A waste bin rides upside down in a drum, and this part keeps its mouth shut. When the drum turns the bin mouth up, the part must fall open into the bin by its own weight, and shut again on the way back. Origin on the hinge line; a is along the lid, h into the bin, y along the hinge.
- Lid: 2.4 thick, inside face at h = 6.6, outside face at 4.2. Mouth from a = −77 on the inside face to 8.4 on the outside face, and y ±125.
- Hinge: 3 mm steel pins, fixed in the lid, reach in to y ±114.
- Swing: 0 to 80°.
- It carries a steel weight, a rod 5 mm across and 120 long, 19 g, at a = −11.5, h = 50; with the mouth level it must hang no more than 60° open.
- Up to 25 N of waste lies on it when shut.
- Urine, clumping dust, no lubrication.
- 50,000 a year.

Nothing drives this flap but gravity, so it must be light, and wet waste shouldn't cling to it. I mould it in polypropylene with a plate 2.35 mm thick.

The plate is 248 mm wide and reaches 81 mm from the hinge, so its tip laps 4 mm over the lid's inside face. Past the hinge it rolls round in a quarter circle of R9, which stays about 0.4 mm from the mouth's edge as the flap swings and leaves little room for waste.

Two stalks hold the rod, pressed into 4.92 mm bores. The plastic is about 60 g, centred near a = −33, h = 9. With the rod, the common centre moves to about −27.5 and 19, and the flap hangs 55 degrees open.

A rib 12 mm high near the hinge carries the waste between the pins. With half of 25 N on it, the rib alone would see 6 x (12.5 x 248 / 8) / (2 x 12²) = 8 MPa. A 5 mm lip stiffens the tip. The ears have 3.3 mm bores, loose enough to swing when dirty.

CAD program (CadQuery, mm):

```python
"""Flap. Drawn about its hinge, lying level."""

import math
import cadquery as cq


def tan(degrees):
    return math.tan(math.radians(degrees))


SIDES = (-1, 1)
DRAFT = 0.6  # ribs, bosses and hidden walls
WALL_T = 2.4
PRESS = 0.08  # steel pins in plastic, besides their knurl or grooves
PLAY = 0.3  # running and slip fits
BIN_H = 98
RIM_H = BIN_H + WALL_T
HINGE_PIN_D = 3
KNUCKLE_D = 7.4
FLAP_H = BIN_H - 4.2
FLAP_L = 81
FLAP_Y = 124
FLAP_R = RIM_H + WALL_T - FLAP_H  # rolled edge round the hinge
FLAP_EAR_T = 3
FLAP_LIP_H = 5
FLAP_RIB_A = -8
FLAP_RIB_H = 12
ROD_D, ROD_L, ROD_HEAD = 5, 120, (7, 1.5)  # ballast, knurled under its head
ROD_A, ROD_H, STALK_W, STALK_T = -11.5, 50, 9, 4.2  # high over the hinge, it shuts the flap before the waste slides back


def rod(x, z, d):
    """A round along the hinge line, right through the flap."""
    return cq.Workplane("XZ", origin=(x, 0, z)).circle(d / 2).extrude(FLAP_Y + 1, both=True)


def blade(origin, length, thickness, height):
    """An upright rib, thinning toward its free edge."""
    return cq.Workplane("XY", origin=origin).rect(length, thickness).extrude(height, taper=DRAFT)


def knuckle(origin, length, stalk, d=KNUCKLE_D):
    """A hinge eye, centred on its origin, on a stalk that points up (down if negative) and widens toward its root."""
    r = d / 2
    root = r + abs(stalk) * tan(1)
    return (
        cq.Workplane("XZ", origin=origin)
        .moveTo(-r, 0)
        .threePointArc((0, -math.copysign(r, stalk)), (r, 0))
        .lineTo(root, stalk)
        .lineTo(-root, stalk)
        .close()
        .extrude(length / 2, both=True)
    )


under, top = FLAP_R - WALL_T, FLAP_R - 0.05
mid = math.sqrt(0.5)
flap = (
    cq.Workplane("XZ")
    .moveTo(-FLAP_L, under)
    .lineTo(0, under)
    .threePointArc((under * mid, under * mid), (under, 0))
    .lineTo(top, 0)
    .threePointArc((top * mid, top * mid), (0, top))
    .lineTo(-FLAP_L, top)
    .close()
    .extrude(FLAP_Y, both=True)
)
for a, height in ((1 - FLAP_L, FLAP_LIP_H), (FLAP_RIB_A, FLAP_RIB_H)):
    flap = flap.union(blade((a, 0, top), 2, 2 * FLAP_Y, height))
for s in SIDES:
    flap = flap.union(knuckle((0, s * (FLAP_Y + 0.5 - FLAP_EAR_T / 2), 0), FLAP_EAR_T, under + 0.4))
    # Stalk for the ballast rod
    y = s * (ROD_L / 2 - STALK_T / 2 + (ROD_H - top - ROD_HEAD[0] / 2) * tan(DRAFT))
    stalk = knuckle((ROD_A, y, ROD_H), 2 * STALK_T, top - ROD_H, STALK_W)
    flap = flap.union(stalk.intersect(blade((ROD_A, y, top), 2 * STALK_W, STALK_T, ROD_H)))
flap = flap.cut(rod(0, 0, HINGE_PIN_D + PLAY)).cut(rod(ROD_A, ROD_H, ROD_D - PRESS))

result = flap
```
